Maintenance staff want to see the lamps of the electrics in a machine's cabinet without unlocking it. Two rear doors, hinged on opposite sides, need a see-through filling.

Each door is a bent sheet frame, 354.5 x 636 outside, with a window of 324.5 x 606. The filling lies against the inside of the frame's face, where the bends take up 3 mm along each outer edge.

Seen from the frame's centre, with the hinge to the left, a lock with a round 16 mm body sits at (137.25, 286). A handle of two knobs with M4 studs, 8 long, sits at (153.25, ±48); nuts 3.2 high go on behind. None of these touches the frame, so the filling carries them and takes the pull of a hand.

Dry hall, 60 pieces a year.

Clear acrylic, 3 mm thick, laser-cut: the cut edge comes out smooth, and all the holes are made in the same pass.

The pane is 346.5 x 628. That keeps it 4 mm inside the frame's edge, 1 mm clear of the bends, and leaves an 11 mm lap round the window for bonding. Corners are rounded to 3 mm.

The lock's hole is 16.3 mm and lies 28 mm from the top edge, the knobs' are 4.5 mm and 20 mm from the side edge, so there is ample material around them. With 3 mm of pane and a 3.2 mm nut, the 8 mm studs are long enough.

The doors are mirror images, but a flat pane with plain through holes can be turned over. One drawing therefore serves both.

The model, in CadQuery:

```python
"""Rear door pane."""

import cadquery as cq

SIDES = (-1, 1)
WIDTH = 800
CASTOR_H = 106
FOOT_T = 12
TUBE = 40
TABLE_Z, TABLE_T = 890, 10
FRAME_Z0, FRAME_Z1 = CASTOR_H + FOOT_T, TABLE_Z - TABLE_T
SPAN_X = WIDTH - 2 * TUBE
SILL_Z = FRAME_Z0 + TUBE
DOOR_GAP = 4
DOOR_LIFT = 3
DOOR_W, DOOR_H = SPAN_X / 2 - DOOR_GAP - 1.5, FRAME_Z1 - 2 * TUBE - SILL_Z - 2 * DOOR_LIFT
PANE_T, PANE_INSET = 3, 4
LOCK_D = 16
LOCK_EDGE = 40
LOCK_DROP = 32
PULL_PITCH, PULL_EDGE, PULL_HOLE = 96, 24, 4.5


def pull_points(w):
    return [(w / 2 - PULL_EDGE, s * PULL_PITCH / 2) for s in SIDES]


w = DOOR_W
h = DOOR_H

pane = (
    cq.Workplane("XY")
    .box(w - 2 * PANE_INSET, h - 2 * PANE_INSET, PANE_T, centered=(True, True, False))
    .edges("|Z")
    .fillet(3)
    .faces(">Z")
    .workplane(origin=(0, 0, PANE_T))
    .pushPoints(pull_points(w))
    .hole(PULL_HOLE)
    .faces(">Z")
    .workplane(origin=(0, 0, PANE_T))
    .pushPoints([(w / 2 - LOCK_EDGE, h / 2 - LOCK_DROP)])
    .hole(LOCK_D + 0.3)
)

result = pane
```
